Each meat fork on a grill spit has two pairs of prongs set crosswise; this piece is the wider pair. It is fixed to a hub, 23 mm in diameter and 25 mm long, with a groove cut down to a 15 mm core. The groove starts 12.5 mm from the hub's back and is 9.2 mm wide, and the narrower pair needs the front half of it. The points face forward, parallel to the spit. Two forks face each other and must close to 200 mm between their hubs' fronts without their points meeting. Each prong has to enter raw meat at least 70 mm deep and take 21 N sideways at mid-length. Heat, fat and washing are daily conditions. With two forks in every kit, 40,000 pieces are made a year.

One bent wire makes both prongs and the bow that joins them, so a single piece is welded into the hub's groove. I use 4.5 mm mild steel wire, S235, bent on a CNC machine; two such wires fit side by side in the 9.2 mm groove. It is nickel and chrome plated after welding, so that the joint is covered too.

The bow wraps over the 15 mm core, and the wire then runs straight out to each side. The prongs stand 94 mm apart, in one plane with the spit's axis, for a wide hold on the meat.

Each prong is 98 mm long from the bow and reaches 88 mm past the hub's front. Two facing forks then meet at 176 mm, inside the 200 mm asked. At 21 N and 50 mm, the wire sees about 117 MPa at the foot of the prong, half its yield. A push across the plane of the prongs loads it most where it meets the core, 38 mm further in: 21 N × √(50² + 38²) mm is about 1,320 Nmm, or at most 147 MPa. That is 63% of the 235 MPa yield, so the wire holds.

The last 7 mm is ground on four facets to a sharp point.

The model, in FreeCAD:

```python
"""Long prongs. The origin lies on the spit's axis, level with the centre of the bow's wire,
14.75 mm in front of the hub's back. The points face +z."""

from math import acos, cos, degrees, radians, sin, tan

import FreeCAD as App
import Part
from FreeCAD import Vector

HUB_NECK = 15
WIRE_D, WIRE_BEND = 4.5, 5
POINT_L, POINT_ANGLE, POINT_LAND = 8, 16, 0.5  # each point is ground on four facets
LONG_SPAN = 94
LONG_L = 98
WRAP_R = (HUB_NECK + WIRE_D) / 2
WRAP_ANGLE = degrees(acos(WIRE_BEND / (WRAP_R + WIRE_BEND)))
WRAP_X = (WRAP_R + WIRE_BEND) * sin(radians(WRAP_ANGLE))


def prong_point():
    side = POINT_LAND + 2 * POINT_L * tan(radians(POINT_ANGLE))
    s, t = side / 2, POINT_LAND / 2
    blank = Part.makeCylinder(WIRE_D / 2, POINT_L)
    # the wedge narrows along y, so it is stood up along z
    facets = Part.makeWedge(-s, 0, -s, -t, -t, s, POINT_L, s, t, t)
    facets.rotate(Vector(0, 0, 0), Vector(1, 0, 0), 90)
    facets.rotate(Vector(0, 0, 0), Vector(0, 0, 1), 45)
    return blank.common(facets)


span = LONG_SPAN
length = LONG_L

x, straight, a = span / 2, length - POINT_L, radians(WRAP_ANGLE)
touch = (WRAP_R * sin(a), WRAP_R * cos(a), 0)

# down one leg, round the hub and up the other leg
leg_r, foot_r = Vector(x, 0, WIRE_BEND), Vector(x - WIRE_BEND, 0, 0)
leg_l, foot_l = Vector(-x, 0, WIRE_BEND), Vector(WIRE_BEND - x, 0, 0)
wrap_r, wrap_l = Vector(WRAP_X, 0, 0), Vector(-WRAP_X, 0, 0)
touch_r, touch_l = Vector(*touch), Vector(-touch[0], touch[1], 0)

# points halfway round the bends
b = WIRE_BEND * (1 - cos(radians(45)))
bend_r, bend_l = Vector(x - b, 0, b), Vector(b - x, 0, b)
mid_x, mid_y = WRAP_X - WIRE_BEND * sin(a / 2), WIRE_BEND * (1 - cos(a / 2))
mid_r, mid_l = Vector(mid_x, mid_y, 0), Vector(-mid_x, mid_y, 0)

path = Part.Wire(
    [
        Part.makeLine(Vector(x, 0, straight), leg_r),
        Part.Arc(leg_r, bend_r, foot_r).toShape(),
        Part.makeLine(foot_r, wrap_r),
        Part.Arc(wrap_r, mid_r, touch_r).toShape(),
        Part.Arc(touch_r, Vector(0, WRAP_R, 0), touch_l).toShape(),
        Part.Arc(touch_l, mid_l, wrap_l).toShape(),
        Part.makeLine(wrap_l, foot_l),
        Part.Arc(foot_l, bend_l, leg_l).toShape(),
        Part.makeLine(leg_l, Vector(-x, 0, straight)),
    ]
)

profile = Part.Wire(Part.makeCircle(WIRE_D / 2, Vector(x, 0, straight), Vector(0, 0, 1)))
wire = path.makePipeShell([profile], True, False, 1)
for side in (1, -1):
    wire = wire.fuse(prong_point().translated(Vector(side * x, 0, straight)))

result = wire
Part.show(result)
```
